A hose must leave a server cold plate at a right angle to its port, to either side. One fitting should serve both hands.

- It carries 1 l/min of PG25 at 3 bar, 4.5 bar proof, up to 60 °C. Aluminium and zinc are barred.
- The port, measured outward from its datum, has a 6.6 mm bore from 0.8 to 2.2 mm, then 8.7 mm to 4.6, widening to 9.5 mm at 5.8. Its mouth is at 10 mm.
- An O-ring 6.5 x 1.5 seals it. A fork 0.8 mm thick, legs 6.6 mm apart, drops across at 6.9 mm and must hold the fitting in.
- The hose has a 6.35 mm bore and is 12 mm outside. Its axis crosses the port's at 15.5 mm, and its clamp is 7 mm wide.
- Stay within 6 mm above and below the port's axis, and end the barb within 30 mm of it.
- 4,000 are needed a year.

Making the part the same above and below its mid-plane settles the two hands: turned over, it points the other way. It is moulded in glass-filled PPS, with slides for the bores, the seal seat and the barb.

Both bores are 4 mm where they meet, so 1 l/min runs at 1.3 m/s, and they widen outward for draft. The hose arm is 8.4 mm across, which leaves about 2 mm of wall. A 1.5 mm rib runs round the outside of the bend, where a tug on the hose pulls. A 10 mm disc stops the hose.

The barb's crest is 8.2 mm and its neck 7.4 mm. The neck is turned after moulding, so the clamp presses the hose on a surface without a parting line. On the stem, a 6.5 mm tip carries the O-ring, and a 1 mm groove takes the fork against 27 N at 4.5 bar. The barb ends 26 mm from the port's axis.

The part in FreeCAD (millimetres):

```python
"""Elbow. The origin is where the hose's axis crosses the port's, 15.5 mm out from the port's datum; y points outward."""

from math import radians, sqrt, tan
import FreeCAD as App
import Part
from FreeCAD import Vector

core_draft = 0.6
fork_at = 6.9
fork_t = 0.8
fork_play = 0.2
fitting_at, fitting_face = 15.5, 5.3
guide_d = 9.3
stem_d = 8.5
stem_shoulder = 4.4
tip_d = 6.5
tip_end = 1
branch_bore = 4
barb_l, barb_d, crest_d, crest_l, nose_d = 14.5, 7.4, 8.2, 3, 6.2
elbow_d, branch_d, elbow_reach, stop_d, collar_d, stop_t, web_t, web_h = 8.4, 8, 11.5, 10, 11, 1.5, 1.5, 1.5
hose_gap = 0.5

X, Y, Z = Vector(1, 0, 0), Vector(0, 1, 0), Vector(0, 0, 1)


def turned(points, axis):
    """A closed outline in the XY plane, revolved about an axis through the origin."""
    outline = Part.makePolygon([Vector(x, y, 0) for x, y in points + points[:1]])
    return Part.Face(outline).revolve(Vector(), axis, 360)


def bend_face(points):
    """A face in the XY plane, closed by a quarter circle from the last point up and round to the first."""
    (x1, y1), (x2, y2) = points[0], points[-1]
    reach = (y2 - y1) / sqrt(2)
    arc = Part.Arc(Vector(x2, y2, 0), Vector(x2 - reach, y1 + reach, 0), Vector(x1, y1, 0))
    lines = Part.makePolygon([Vector(x, y, 0) for x, y in points])
    return Part.Face(Part.Wire(lines.Edges + [arc.toShape()]))


def barb(stop):
    """A hose barb along x, flared at its root; the hose goes on as far as stop, and is clamped on the turned neck."""
    root, end = stop - hose_gap, stop + barb_l
    return turned(
        [(root, 0), (end, 0), (end, nose_d / 2), (end - crest_l, crest_d / 2), (end - crest_l, barb_d / 2),
         (stop + hose_gap, barb_d / 2), (root, barb_d / 2 + 2 * hose_gap)],
        X,
    )


def stem():
    """What a fitting plugs into a port, along -y: the O-ring sits on the tip, and the groove takes the fork."""
    root, shoulder, end = 1 - fitting_face, stem_shoulder - fitting_at, tip_end - fitting_at
    inner, outer = [fork_at - fitting_at + side * (fork_t + fork_play) / 2 for side in (-1, 1)]
    return turned(
        [(0, end), (tip_d / 2 - 0.2, end), (tip_d / 2, end + 0.3), (tip_d / 2, shoulder), (stem_d / 2, shoulder),
         (stem_d / 2, inner), (tip_d / 2, inner), (tip_d / 2, outer), (guide_d / 2, outer), (guide_d / 2, root),
         (0, root)],
        Y,
    )


def waterway(d, start, end):
    """A fitting's bore along x, widening toward its mouth for draft."""
    length = end - start
    return Part.makeCone(d / 2, d / 2 + length * tan(radians(core_draft)), length, Vector(start, 0, 0), X)


r, out = elbow_d / 2, elbow_d / 2 + web_h
web_x, web_y = elbow_reach - stop_t / 2, stop_t / 2 - fitting_face

run = bend_face(
    [(-r, web_t), (-r, 0), (elbow_reach, 0), (elbow_reach, stop_d / 2), (elbow_reach - stop_t, stop_d / 2),
     (elbow_reach - stop_t, r), (-web_t, r)]
).revolve(Vector(), X, 360)

branch = turned(
    [(0, 0), (0, -fitting_face), (collar_d / 2, -fitting_face), (collar_d / 2, stop_t - fitting_face),
     (branch_d / 2, stop_t - fitting_face), (branch_d / 2, 0)],
    Y,
)

# rib round the outside of the bend
web = bend_face(
    [(-out, out - r), (-out, web_y), (0, web_y), (0, 0), (web_x, 0), (web_x, r), (web_x - web_h, out), (r - out, out)]
).extrude(Z * web_t)
web.translate(Z * (-web_t / 2))

elbow = (
    run.fuse(branch)
    .fuse(web)
    .fuse(barb(elbow_reach))
    .fuse(stem())
    .cut(waterway(branch_bore, -branch_bore / 2, elbow_reach + barb_l))
    .cut(waterway(branch_bore, 0, fitting_at - tip_end).rotated(Vector(), Z, -90))
    .removeSplitter()
)

result = elbow
Part.show(result)
```
